The lower front of a robotic mower's shell meets obstacles first and keeps feet away from the blades. Positions run forward from the rear axle, sideways from the middle and up from the ground. It hangs from the hood at six screw posts, 8.4 mm across, which end at (216, ±143, 218), (336, ±127, 188) and (400, ±22, 140). The hood's rim runs along its top, falling from 153 mm height at the wheels to 126 mm and rising to 140 mm round the nose. The drive wheels, 100 mm in radius, turn about a point 100 mm up, and separate wheel arches overlap its rear ends. Inside, casters sweep 58 mm round (336, ±82), and the chassis, reaching 124 mm to each side and 376 mm forward, rises through it. The 9 kg mower runs into things at 0.38 m/s, in sun and rain. Station shoes pass below the nose at up to 48 mm. Quantity: 15,000 yearly.

Each bump brings ½ × 9 × 0.38² = 0.65 J, and the piece stands in the sun for years. ASA keeps its colour and toughness outdoors, and injection moulding gives the towers and shell in one shot. The wall is 3 mm.

The foot runs 41 to 47 mm above the ground along the sides, low so as to hold back shoes, and rises to about 51 mm at the nose, over the station's shoes. A band along the foot is the widest part, so it touches first.

Four hollow towers reach up to the hood's side posts; the two front posts stand on the flange. Screws go up inside the towers from below and stay out of sight. A recess 2 mm deep on each tower centres the hood's post. The flange has one large opening for the chassis. Behind, the skirt ends on a 111 mm radius round the wheel, with a rounded heel.

CAD program (build123d, mm):

```python
"""Skirt."""

import math
from functools import cache
from itertools import accumulate
from build123d import *

SIDES = (-1, 1)  # right, left
BOSS = 8.4
CLEAR = 4.6
SKIRT_WALL = 3
CREASE_RADIUS = 4
GATE_LAND = 0.5
SKIRT_RINGS = (
    [(90, 0, 44), (90, 191, 44), (225, 188, 41), (320, 180, 43), (413, 168, 47), (440, 151, 49), (453, 118, 50), (462, 62, 52), (465, 0, 52)],
    [(90, 0, 95), (90, 189, 95), (225, 186, 88), (320, 178, 82), (408, 166, 76), (435, 149, 76), (447, 117, 75), (456, 62, 75), (459, 0, 75)],
    [(90, 0, 101), (90, 182, 101), (223, 179, 94), (315, 171, 89), (399, 160, 84), (425, 143, 84), (436, 113, 84), (444, 60, 84), (447, 0, 85)],
    [(90, 0, 150), (90, 173, 150), (215, 170, 143), (300, 165, 137), (377, 156, 136), (405, 140, 135), (416, 108, 135), (423, 57, 135), (425, 0, 135)])
SKIRT_FOOT = [(80, 45), (130, 43), (225, 41), (320, 43), (413, 47), (520, 55)]
SEAM_LINE = [(80, 153), (187, 145), (273, 137), (350, 126), (368, 137), (379, 140), (480, 140)]
SHOULDER, HEEL_RADIUS = 2, 8  # the skirt's bevel under the seam, and its corner at the wheel
SKIRT_OPENING = [(70, 158), (185, 157), (200, 131), (232, 131), (248, 151), (305, 145), (320, 131), (325, 116), (350, 116), (372, 108), (384, 80)]
NOSE_PANEL_HALF, NOSE_PANEL_FOOT, NOSE_PANEL_TOP = 80, 104, 120
TAIL_TOP = 185
TOWERS = [(216, 143, 218), (336, 127, 188)]  # where the hood's side posts meet the skirt
HOOD_FEET = [(400, 22, 140), (-105, 130, TAIL_TOP)]
ARCH_RADIUS = 111
AXLE_Z = 100
COVER_DECK = 205
COVER_NOSE = 178
POSTS = [(x, s * y, z) for x, y, z in ((-36, 73, COVER_DECK + 13), (292, 82, COVER_NOSE + 3)) for s in SIDES]
POST_HEIGHT = 32
STUD_FLANGE = 2


def lean(degrees):
    return math.tan(math.radians(degrees))


def slab(points, plane, start, end):
    """A polygon on the plane, drawn out along its normal."""
    face = Face(Wire.make_polygon([plane.from_local_coords((u, v, start)) for u, v in points]))
    return Solid.extrude(face, plane.z_dir * (end - start))


def post(x, y, start, end, d, draft=0.0, plane=Plane.XY):
    """A round of diameter d at start that widens by draft toward end."""
    at = Plane(plane.from_local_coords((x, y, start)), plane.x_dir, plane.z_dir * math.copysign(1, end - start))
    length = abs(end - start)
    return Solid.make_cone(d / 2, d / 2 + length * lean(draft), length, at) if draft else Solid.make_cylinder(d / 2, length, at)


def under(line, rise=0.0, reach=300):
    """All that lies under a line of the side view."""
    return slab([(line[0][0], -60), *((x, z + rise) for x, z in line), (line[-1][0], -60)], Plane.XZ, -reach, reach)


def both(points):
    return [*points, *((x, -y) for x, y in reversed(points))]


def sunk(rings, wall):
    """The rings of a faceted form, moved in by one wall."""
    net = [[Vector(p) for p in ring] for ring in rings]
    moved = []
    for i, ring in enumerate(net):
        moved.append([])
        for j, point in enumerate(ring):
            bands = [a for a in (i - 1, i) if 0 <= a < len(net) - 1]
            normals = [(net[a + 1][j] - net[a][j]).cross(ring[b] - ring[b + 1]).normalized() for a in bands for b in (j - 1, j) if 0 <= b < len(ring) - 1]
            shift = Vector()
            for _ in range(6):
                shift += sum((n * (wall - n.dot(shift)) for n in normals), Vector()) * 1.5 / len(normals)
            moved[-1].append(point + Vector(shift.X, shift.Y if point.Y else 0, shift.Z))
    return moved


def carried(ring, toward, plane):
    """The ring carried along its rulings onto a plane."""
    return [p + (q - p) * ((plane.origin - p).dot(plane.z_dir) / (q - p).dot(plane.z_dir)) for p, q in zip(ring, toward)]


def spacing(points):
    return [0, *accumulate((Vector(q) - Vector(p)).length ** 0.8 for p, q in zip(points, points[1:]))]


def faceted(rings, corners, wall, low, high):
    """A symmetric solid, ruled from ring to ring between two planes, with upright creases at the corners."""
    net = sunk(rings, wall)
    net = [carried(net[0], net[1], low), *net[1:-1], carried(net[-1], net[-2], high)]
    count = 2 * len(rings[0]) - 2
    whole = lambda ring: [*ring, *(Vector(p.X, -p.Y, p.Z) for p in ring[-2:0:-1])] * 2
    cuts = sorted([*corners, *(count - c for c in corners)])
    runs = [(a, b + 1) for a, b in zip(cuts, [*cuts[1:], cuts[0] + count])]
    guide = whole([Vector(p) for p in rings[1]])
    return Solid.make_loft([Wire([Edge.make_spline(ring[a:b], parameters=spacing(guide[a:b])) for a, b in runs]) for ring in map(whole, net)], ruled=True)


@cache
def skirt_form(wall=0.0):
    """The skirt as a solid up to its flange, with the sunk panel in its nose, less one wall all round."""
    form = faceted(SKIRT_RINGS, [1, 4], wall, Plane.XY.offset(34), Plane.XY.offset(160))
    if not wall:
        form = form.fillet(CREASE_RADIUS, [e for e in form.edges() if 60 < (e @ 0).Z < 110 and 60 < (e @ 1).Z < 110 and e.center().X > 100 and e.length > 100])
    form = (form & under(SEAM_LINE, -wall)).solid()
    if not wall:
        form = form.chamfer(SHOULDER, None, [e for e in form.edges() if min((e @ 0).Z, (e @ 1).Z) > 120 and e.geom_type != GeomType.LINE and e.center().X > 100])
    slant = [(b[1], b[0] + (a[0] - b[0]) * (b[2] - NOSE_PANEL_TOP) / (b[2] - a[2])) for a, b in zip(SKIRT_RINGS[2][-3:], SKIRT_RINGS[3][-3:])]
    (edge_y, edge_x), (_, middle_x), half = slant[0], slant[2], NOSE_PANEL_HALF + wall
    wires, wide = [], half + 10
    for z in (NOSE_PANEL_FOOT - 8, NOSE_PANEL_TOP + 14):
        back = wall + (z - NOSE_PANEL_TOP) * lean(8)
        corner = middle_x - back - (middle_x - edge_x) * (wide / edge_y) ** 2
        arc = Edge.make_three_point_arc((corner, -wide, z), (middle_x - back, 0, z), (corner, wide, z))
        wires.append(Wire([arc, *Wire.make_polygon([arc @ 1, (470, wide, z), (470, -wide, z), arc @ 0], close=False).edges()]))
    with BuildSketch(Plane.YZ.offset(400)) as outline:
        with Locations((0, NOSE_PANEL_FOOT - wall)):
            Trapezoid(2 * half, 26, 94, align=(Align.CENTER, Align.MIN))
        fillet(outline.vertices().group_by(Axis.Y)[0], 5 + wall)
    return (form - (Solid.make_loft(wires, ruled=True) & Solid.extrude(outline.sketch.face(), (60, 0, 0)))).solid()


def skirt_trim():
    """What lies under the skirt's foot and behind its heel."""
    trim = (under(SKIRT_FOOT) + wheel_room(ARCH_RADIUS)).solid()
    return trim.fillet(HEEL_RADIUS, [trim.edges().filter_by(Axis.Y).sort_by_distance((ARCH_RADIUS, 0, SKIRT_FOOT[0][1]))[0]])


def wheel_room(radius, reach=300):
    """The round opening over a wheel, widening toward the ground."""
    with BuildPart() as room:
        with BuildSketch(Plane.XZ):
            with BuildLine():
                arc = CenterArc((0, AXLE_Z), radius, 3.5, 168.5)
                Polyline(arc @ 1, (arc @ 1) + (arc % 1) * 150, (arc @ 0) - (arc % 0) * 140, arc @ 0)
            make_face()
        extrude(amount=reach, both=True)
    return room.part.solid()


HOOD_BOSSES = [*((x, s * y, z) for x, y, z in (*TOWERS, *HOOD_FEET) for s in SIDES), *((x, y, z + POST_HEIGHT + STUD_FLANGE) for x, y, z in POSTS)]


def tower(x, y, seat, wall=0.0):
    """A hollow tower by which the skirt hangs from the hood."""
    return post(x, y, seat + (-wall if wall else 2), 118, 14 - 1.6 * wall, 1.5)


@cache
def make_skirt():
    spots = [(x, s * y, z) for x, y, z in TOWERS for s in SIDES]
    with BuildPart() as skirt:
        add(skirt_form())
        add([skirt_form(SKIRT_WALL), skirt_trim()], mode=Mode.SUBTRACT)
        with BuildSketch(Plane.XY.offset(110)):  # the flange's opening, which passes over the chassis
            Polygon(*both(SKIRT_OPENING)[::-1], align=None)
        extrude(amount=60, mode=Mode.SUBTRACT)
        add([tower(*spot) - under(SEAM_LINE, -1) for spot in spots])
        add([tower(*spot, SKIRT_WALL) for spot in spots], mode=Mode.SUBTRACT)
        add([post(x, y, z, z + 3, BOSS + 0.8, 3) for x, y, z in spots], mode=Mode.SUBTRACT)
        add([post(x, y, z - 5, z + 1, CLEAR + 0.4) for x, y, z in HOOD_BOSSES[:6]], mode=Mode.SUBTRACT)
        split(bisect_by=Plane.YZ.offset(SKIRT_RINGS[0][-1][0] - GATE_LAND), keep=Keep.BOTTOM)  # a land for the gate
    return skirt.part


result = make_skirt()
```
